- Inlet half of a check valve in a photoresist line, between filter and dispense pump. It hangs on its two tubes.
- Datum: the floor that the outlet connector's nose butts on.
- Connector: M15 x 1, with 10.5 mm from nose face to shoulder. The nose face is a ring, 7.6 mm inside and 10.2 mm outside. Round it lies a 10 x 1.5 O-ring, which needs a 14 mm bore.
- Ball: 6.35 mm PTFE, pushed against the flow by a spring. The connector stops its centre 2.9 mm downstream of the datum; it needs 1.5 mm of lift.
- Inlet tube: 6.35 mm outside, 4 mm bore. Its ferrule has a 60° nose, 9 mm across, and 3 mm of back. The M14 x 1 nut is 11.5 mm deep inside.
- Holds 8 bar. Wetted by resist, PGMEA and ethyl lactate at 15 to 35 °C; no resist may stand in the connector's thread.
- 300 a year.

The ball's seat has to lie at the right depth, because the connector fixes where the ball stops. A 118° cone narrows from 7.6 mm to the 4 mm passage, 1.1 mm below the socket's floor. The ball rests on the passage's edge with its centre 1.4 mm above the floor, which leaves the 1.5 mm of lift. The cone's mouth matches the connector's bore, so there is no ledge to hold resist.

The socket is 14 mm across at its floor, where the O-ring seals ahead of the thread. A 20 mm body leaves 3 mm of wall there: 0.8 MPa x 14 / (2 x 3) = 1.9 MPa, low for PFA.

The tube's socket is 9 mm deep and ends at a 4 mm passage, so the bore runs on without a step. With the ferrule's 3 mm, that keeps the nut 0.5 mm off the body's shoulder.

PFA withstands the solvents. The body is turned from rod, since 300 a year don't pay for a mould.

CAD program (CadQuery, mm):

```python
"""Check body. Z runs with the flow, from the shoulder behind the M14 x 1 end; the brief's datum is at FLOOR_Z, 12 mm up."""

from math import radians, tan
import cadquery as cq

RELIEF = 2
NOSE_D = 15
NOSE_PITCH = 1
NOSE_TAP = 9
NOSE_DEPTH = 10.5
TUBE = 6.35
PASSAGE = 4
CHECK_D = 20
CHECK_L = 22.5
JOINT = 14
SPIGOT = 9
CHAMBER = 7.6
FERRULE_D = 9
FERRULE_CONE = 2.25
SEAT_CONE = (CHAMBER - PASSAGE) / 2 / tan(radians(59))

TAP_Z = CHECK_L - NOSE_TAP
FLOOR_Z = CHECK_L - NOSE_DEPTH
NOSE_BORE = NOSE_D - NOSE_PITCH

# Half section: radius, height
profile = [
    # body and its M14 x 1 end
    (CHECK_D / 2, CHECK_L),
    (CHECK_D / 2, 0),
    ((JOINT - 1.5) / 2, 0),
    ((JOINT - 1.5) / 2, -RELIEF),
    (JOINT / 2, -RELIEF),
    (JOINT / 2, -SPIGOT + 0.5),
    ((JOINT - 1) / 2, -SPIGOT),
    # ferrule cone and tube socket
    (FERRULE_D / 2, -SPIGOT),
    ((TUBE + 0.05) / 2, -SPIGOT + FERRULE_CONE),
    ((TUBE + 0.05) / 2, 0),
    # passage and ball seat
    (PASSAGE / 2, 0),
    (PASSAGE / 2, FLOOR_Z - SEAT_CONE),
    (CHAMBER / 2, FLOOR_Z),
    # nose socket
    (NOSE_BORE / 2, FLOOR_Z),
    (NOSE_BORE / 2, TAP_Z),
    (NOSE_D / 2, TAP_Z),
    (NOSE_D / 2, CHECK_L),
]

result = (
    cq.Workplane("XZ")
    .polyline(profile)
    .close()
    .revolve(360, (0, 0, 0), (0, 1, 0))
)
```
